Moulded into the foot of a silicone finger, this piece passes the push of the finger's steel spine into an aluminium holder. The datum is the centre of the holder's lower face, with z up and y along the foot.

The foot is 26.4 mm wide and 60 mm long, and fills a slot whose roof is at z 10.2. Covers at both ends have round-ended pockets 16.6 × 4.8 mm, centred at z 7.3, with floors at y ±31.3; the finger hangs in these. Two spine packs, 0.45 mm thick and 20 mm wide, rise in the plane x 0, centred at y ±15.5, to z 7.2. Their outer leaves slide 0.4 mm further. Each pushes up with 225 N through a 3 × 10 mm spring pin at z 4.2, along x. Cords pass at x ±6.5, y 0, each in a silicone sleeve. Silicone cures round it at 120 °C; 600 a year.

Sintered PA12 stands the 120 °C cure, needs no mould for its crossing slots and holes, and has a rough skin that silicone grips.

A plate 24 × 54 × 4 mm lies with its top at z 10.2, bare against the slot's roof, so the push goes straight into the metal. Under it a keel 10 mm wide reaches down to z 0.7 and holds the pins over their full length. Each pin bears with 225 / (3 × 9.25) = 8.1 MPa.

The slots for the packs are 0.75 mm wide and 20.4 mm long, and end at z 7.6, which leaves the outer leaves their 0.4 mm of slide.

Tenons of 16 × 4.5 mm at both ends reach y ±31.1, just short of the pockets' floors. They also locate the piece in the finger's mould.

Eight countersunk 3 mm holes let the silicone lock through the plate. Two 5 mm holes leave a sleeve of silicone round each cord.

The model, in CadQuery:

```python
"""Root insert."""

import cadquery as cq

INSIDE_R = 1
DOWEL_PRESS = 0.03  # the spring pins' holes are drawn so much under size
FINGER_W = 26.4
FINGER_DEPTH = 60
FOOT_H = 10.2
CORD_SEAL = (6, 5, 1.5)  # a boss round each cord, pressed 0.3 against the holder: foot, top, height
CORD_X = 6.5
SPINE_W = 20
SPINE_Y = 15.5
SPINE_SLOT = 0.75
SPINE_PLAY = 0.2
LEAF_SLIP = 0.4  # a leaf of the same shim on each face of a strip keeps it from buckling; slotted at both pins, it can slide so far each way and bends on its own
SPINE_PIN_D = 3
SPINE_PIN_ZS = (4.2, -78)
SPINE_END = 3
ROOT_INSERT, KEEL = (24, 54, 4), (10, 5.5)
TENON, TENON_Z, TENON_L = (16, 4.5), 7.2, 1.1  # at each end of the root insert: it stands in the mould's print, and later in the clamp's mortise
KEY_D = 3
KEY_X = 8.5
KEY_YS = (-22, -11.5, 11.5, 22)
CORD_XS = (-CORD_X, CORD_X)  # closing, opening
UP = (True, True, False)
SPINE_YS = (-SPINE_Y, SPINE_Y)
SPINE_TOP, SPINE_FOOT = SPINE_PIN_ZS[0] + SPINE_END, SPINE_PIN_ZS[1] - SPINE_END


def spine_seats():
    """Slots for the strips and their leaves over the spine's whole length, and the holes for the pins at both its ends; only the upper end meets this piece."""
    top, foot = SPINE_TOP + LEAF_SLIP, SPINE_FOOT - LEAF_SLIP
    slots = (
        cq.Workplane("XY", origin=(0, 0, foot))
        .pushPoints([(0, y) for y in SPINE_YS])
        .box(SPINE_SLOT, SPINE_W + 2 * SPINE_PLAY, top - foot, centered=UP)
    )
    pins = (
        cq.Workplane("YZ")
        .pushPoints([(y, z) for z in SPINE_PIN_ZS for y in SPINE_YS])
        .circle((SPINE_PIN_D - DOWEL_PRESS) / 2)
        .extrude(FINGER_W / 2, both=True)
    )
    return slots.union(pins)


def root_block():
    width, depth, thick = ROOT_INSERT
    keel = (
        cq.Workplane("XY", origin=(0, 0, FOOT_H - thick - KEEL[1]))
        .box(KEEL[0], depth, thick + KEEL[1], centered=UP)
        .faces("<Z").edges("|Y").fillet(INSIDE_R)
    )
    block = (
        cq.Workplane("XY", origin=(0, 0, FOOT_H - thick))
        .box(width, depth, thick, centered=UP)
        .union(keel)
    )
    for k in (-1, 1):
        tenon = (
            cq.Workplane("XZ", origin=(0, k * depth / 2, TENON_Z))
            .slot2D(*TENON)
            .extrude(-k * ((FINGER_DEPTH - depth) / 2 + TENON_L))
        )
        block = block.union(tenon)
    return (
        block.faces("<Y or >Y").edges().chamfer(0.5)
        .copyWorkplane(cq.Workplane("XY", origin=(0, 0, FOOT_H)))
        .pushPoints([(k * KEY_X, y) for k in (-1, 1) for y in KEY_YS])
        .cskHole(KEY_D, KEY_D + 1.4, 90)
        .copyWorkplane(cq.Workplane("XY", origin=(0, 0, FOOT_H)))
        .pushPoints([(x, 0) for x in CORD_XS])
        .hole(CORD_SEAL[1])
    )


result = root_block().cut(spine_seats())
```
